- In the lock of a drone's folding arm, this part rolls over a fixed dowel and then holds the arm open.
- The dowel is hardened steel, 10 mm in diameter and 30 mm long. When locked, its axis is 13 mm from the roller's and parallel to it.
- The roller turns on a steel pin of 9.97 mm between two lever cheeks 30.6 mm apart.
- Holding force in flight at full thrust: about 9 kN, pressing it on the dowel.
- It rolls over the dowel under load at every locking and must not wear flat.
- Dust, fertiliser and washing, with little grease.
- 480 a year.

The 13 mm between the axes and the 10 mm dowel make the roller 16 mm across. With a 10 mm bore its wall is 3 mm. It is 30 mm long, which uses the whole dowel and leaves 0.3 mm to each cheek.

Contact pressure settles the material. 9 kN over 29 mm of line, between radii of 8 and 5 mm, gives a peak of about 1,900 MPa. Soft steel would dent. I choose 420 stainless, which hardens to 50 HRC and resists the wash water.

It is turned from bar, hardened, then ground, since hardening moves the size and a roller that is out of round would change the lock's draw. Chamfers of 0.5 mm on the outer edges keep the ends from digging into the dowel.

The part in CadQuery (millimetres):

```python
"""Lock roller."""

import cadquery as cq

LEAD_IN = 0.5
ROLLER_D = 16
ROLLER_BORE = 10
HOOK_Z = 15

result = (
    cq.Workplane("XY")
    .workplane(offset=-HOOK_Z)
    .circle(ROLLER_D / 2)
    .extrude(2 * HOOK_Z)
    .faces("<Z or >Z")
    .edges()
    .chamfer(LEAD_IN)
    .cut(
        cq.Workplane("XY")
        .workplane(offset=-HOOK_Z)
        .circle(ROLLER_BORE / 2)
        .extrude(2 * HOOK_Z)
    )
)
```
